- Keeps slack sensor cables from swinging into a robot's front left tyre.
- Datum: ground under the robot's middle; x to the rear, y to the right, z up.
- Tyre: 280 mm across and 100 wide, centred at (-156, -250, 140).
- Cable: 5 mm thick, running from x = -140 to -320 between y = -190 and -165, and between z = 330 and 320.
- Three more cables, up to 5 mm thick: an antenna's, running from x = -140 to -250 at y = -212, between z = 321 and 326; a lidar's and a scanner's, which come in over the tyre and pass under the long rail at x = -294 and -264, z = 292.
- Long rail overhead: 20 mm square, centred at y = -212, underside at z = 360, with a 6 mm slot there for M4 nuts.
- Cross rail under it: x = -205 to -185, z = 340 to 360, ending at y = -222.
- A scanner's foot ends at x = -329.
- Loads: cable tugs and the odd hand. Spray, sun.
- Five a year.

The guard has to be a wall between cable and tyre, hung from a rail that another rail crosses. I print it in PETG, lying on its back with the lugs upward. The outline is then free, and at five a year no tool would pay.

The wall is 6 mm thick, at y = -206 to -200. It runs from x = -328 to -139, and its lower edge follows the cable's sag, down to z = 299 at the front. Even so it stays 35 mm off the tread.

A plain wall would shield only the cable that runs inboard of it: the antenna's hangs on the tyre side, 40 mm above the tread, the lidar's and the scanner's pass under the lower edge, and nothing would hold these three back. So the wall has 5 mm holes for cable ties: a pair at z = 326 and 338 at both x = -250 and x = -170 for the antenna's cable, which they lift to z = 332, just under the lugs, and a pair side by side at z = 307, at x = -299 and -289 for the lidar's and at x = -269 and -259 for the scanner's. These two cross under the wall, so each tie hangs from its pair and draws the cable up against the edge. I ask the designer of the robot's cables to add these four ties, 3.6 mm wide. They are closed after the guard is screwed on, because the antenna's cable then runs close below the screws.

Two lugs straddle the cross rail with 0.4 mm at each side. That places the guard lengthwise, and it cannot swing round on its screws. The screws go up into the long rail's slot at x = -213 and -177. The lugs are up to 20 mm deep, so each screw sits in a 10.5 mm counterbore that leaves 6 mm under the rail, and a short M4 reaches the nut.

CAD program (CadQuery, mm):

```python
"""Side guard. Keeps the cable loops off the front left tyre; its two lugs straddle the support rail."""

import cadquery as cq

PROFILE = 20
LOWER_Z = 370
SUPPORT_X = 195
CAGE_Y = 212
HALF = PROFILE / 2
BRACKET_T = 6
WASHER_BORE = 10.5
GUARD = ((-328, 360), (-328, 330), (-303, 299), (-245, 299), (-139, 325), (-139, 360))
TIE_HOLE = 5
GUARD_TIES = ((-250, 326), (-250, 338), (-170, 326), (-170, 338),  # x and z, in pairs: two for the antenna's cable,
              (-299, 307), (-289, 307), (-269, 307), (-259, 307))  # one each for the lidar's and the scanner's
LUG_R, LUG_SCREW, LUG_OVER = 20, 18, 2
CLEAR = {3: 3.4, 4: 4.5, 5: 5.5, 6: 6.6, 8: 9}  # ISO 273
SIDES = (-1, 1)

GUARD_SLOTS = [(s * LUG_SCREW, 0) for s in SIDES]  # from the middle of the support rail

back, top = CAGE_Y - HALF - LUG_OVER, LOWER_Z - HALF

skirt = (
    cq.Workplane("XZ", origin=(0, -back, 0))
    .polyline(GUARD).close()
    .extrude(BRACKET_T)
    .edges("|Y and (not >Z)").fillet(6)
    .pushPoints(GUARD_TIES)
    .circle(TIE_HOLE / 2)
    .cutBlind(BRACKET_T)
)

lugs = (
    cq.Workplane("XZ", origin=(-SUPPORT_X, -back, top))
    .slot2D(PROFILE + 2 * LUG_R, 2 * LUG_R)
    .extrude(PROFILE + LUG_OVER)
    .cut(
        cq.Workplane("XY", origin=(-SUPPORT_X, -CAGE_Y, top))
        .box(4 * LUG_R, 2 * PROFILE, 2 * LUG_R, centered=(True, True, False))
    )
)

rail = (
    cq.Workplane("XY", origin=(-SUPPORT_X, -CAGE_Y, top))
    .box(PROFILE + 0.8, 2 * PROFILE, 2 * PROFILE + 0.8)
)

under_lugs = cq.Plane(origin=(-SUPPORT_X, -CAGE_Y, top - LUG_R), xDir=(1, 0, 0), normal=(0, 0, -1))

guard = (
    skirt.union(lugs)
    .cut(rail)
    .copyWorkplane(cq.Workplane(under_lugs))
    .pushPoints(GUARD_SLOTS)
    .cboreHole(CLEAR[4], WASHER_BORE, LUG_R - BRACKET_T, LUG_R)
)

result = guard
```
